Below the 15 mm frame plate of a robot's bag gripper, a bracket must hold the rear pin of an air cylinder, 123 mm under the plate; the plate can be drilled to suit. The pin is a 12 mm shoulder screw whose 40 mm shoulder goes through the cylinder's 20 mm eye and the bracket beside it, and the cylinder's body, 95.5 mm square, begins 32 mm in front of the pin. The cylinder pulls forward with 2,827 N and pushes back with 3,016 N, parallel to the plate, once per bag; the gripper's mass comes off the robot's payload, and a year's build takes 600.

A force of 3,016 N at 123 mm tries to tip the bracket with 371 N m, so its foot matters most. From 75 mm under the plate downward the cylinder's body blocks the front, and an edge that sloped forward to the foot would run into it, so I let the foot reach backward as a heel, 68 mm behind the pin, and 22 mm in front. Two M8 screws from above stand 70 mm apart. Each is 80 mm from the edge that it tips about, so neither push nor pull loads a screw with more than 4.6 kN.

The upright is 20 mm thick, the thickness that the screw's shoulder leaves. Its back edge slopes, so it widens from about 51 mm at the pin to 90 mm at the heel. There it bends with about 287 N m, or 11 MPa, which 6061-T6 takes easily at a third of steel's weight.

I mill it from 20 mm plate, with the 12 mm hole square to its face and the threads 18 mm deep in the top edge. A 16 mm radius rounds the corner where the heel meets the sloping edge.

The part in FreeCAD (millimetres):

```python
"""Hanger. Carries a cylinder's rear eye at its origin; a heel braces it against the cylinder's pull."""

import math
import FreeCAD as App
import Part
from FreeCAD import Vector


def polar(r, degrees, centre=(0, 0)):
    return centre[0] + r * math.cos(math.radians(degrees)), centre[1] + r * math.sin(math.radians(degrees))


PITCH = {3: 0.5, 4: 0.7, 5: 0.8, 6: 1, 8: 1.25, 10: 1.5, 12: 1.75, 14: 1.5, 16: 2, 20: 2.5, 24: 2}
TAP_DRILL = {3: 2.5, 4: 3.3, 5: 4.2, 6: 5, 8: 6.8, 10: 8.5, 12: 10.2, 14: 12.5, 16: 14, 20: 17.5, 24: 22}
BLOCK_H = 36.5
ARM_T = 20
LEVER_L, LEVER_SWING = 100, 30
LEVER_PIN = polar(LEVER_L, -90 - LEVER_SWING)
LINK_EYE_W = 20
LINK_SCREW = (12, LINK_EYE_W + ARM_T, 10, 16)
HANGER_L = BLOCK_H - LEVER_PIN[1]
HANGER_W = 44
HANGER_HEEL, HANGER_SCREWS = (68, 28), (-58, 12)  # the foot's reach behind the pin, and its height there


def tapped(point, direction, d, depth):
    """Blind threads, drilled three pitches deeper."""
    thread = Part.makeCylinder(d / 2, depth, point, direction)
    drill = Part.makeCylinder(TAP_DRILL[d] / 2, depth + 3 * PITCH[d], point, direction)
    return thread.fuse(drill).removeSplitter()


half, (heel, high) = HANGER_W / 2, HANGER_HEEL
corners = [
    Vector(-half, -18, 0),
    Vector(half, -18, 0),
    Vector(half, HANGER_L, 0),
    Vector(-heel, HANGER_L, 0),
    Vector(-heel, HANGER_L - high, 0),
]
hanger = Part.Face(Part.makePolygon(corners + corners[:1])).extrude(Vector(0, 0, ARM_T))

rounded = [corners[i] + Vector(0, 0, ARM_T / 2) for i in (0, 1, 4)]
edges = [e for e in hanger.Edges if any(e.CenterOfMass.distanceToPoint(p) < 0.01 for p in rounded)]
hanger = hanger.makeFillet(16, edges)

hanger = hanger.cut(Part.makeCylinder(LINK_SCREW[0] / 2, ARM_T))
for x in HANGER_SCREWS:
    hanger = hanger.cut(tapped(Vector(x, HANGER_L, ARM_T / 2), Vector(0, -1, 0), 8, 18))

result = hanger
Part.show(result)
```
